Design the mounting for a hydraulic valve bank on the side of a drilling mast. All positions are from the bank's centre.

The bank weighs 75 kg. Its foot is 660 × 160 mm and 12 mm thick, with the long side along the mast. Four M10 × 25 bolts go through it at ±310 mm along and ±60 mm across, put in from outside. The mast is a rectangular steel tube with 25 mm corner radii: its flat side begins 15 mm in front of the centre line and goes on forward for 150 mm. Behind that there is only air. Along the mast, another plate ends 350 mm below the centre; above, 700 mm is free.

Drilling shakes the mast hard; assume five times the bank's weight, 3.7 kN. One is needed per rig, 60 a year.

The bank's centre line lies 15 mm behind the tube's flat, so 95 mm of its 160 mm width hangs behind that flat. The mounting has to bridge that and give the bolts a thread, since nobody can reach a nut inside the tube.

One flat plate does both: S355, 15.88 mm thick, laser-cut and welded to the tube's side. Through the 12 mm foot, 13 mm of each bolt is left for the thread. The two front bolts lie over the tube wall, and end 2.9 mm short of it.

At 680 × 180 mm, the plate shows 10 mm round the foot and keeps 10 mm from the plate below. It overlaps the tube's flat by 75 mm along its whole length, so the welds are long for a load of 3.7 kN. The four M10 holes go right through, which makes them easy to tap. Corners are rounded to 15 mm.

The model, in FreeCAD:

```python
"""Valve plate."""

import FreeCAD as App
import Part
from FreeCAD import Vector

T16 = 15.88
MAST_BANK = (9, 60)
SIDES = (1, -1)


def square_of(centre, w, h):
    return [(centre[0] + a * w / 2, centre[1] + b * h / 2) for a in SIDES for b in SIDES]


def bank_half(count, pitch):
    return (count - 1) * pitch / 2 + 40


def bank_screws(bank, centre=(0, 0)):
    return square_of(centre, 2 * bank_half(*bank) + 60, 120)


plate = Part.makeBox(T16, 680, 180, Vector(0, -340, -90))
corners = [e for e in plate.Edges if e.BoundBox.XLength > T16 / 2]
plate = plate.makeFillet(15, corners)

screws = [Part.makeCylinder(10 / 2, T16 + 2, Vector(-1, y, z), Vector(1, 0, 0))
          for y, z in bank_screws(MAST_BANK)]

result = plate.cut(screws)
Part.show(result)
```
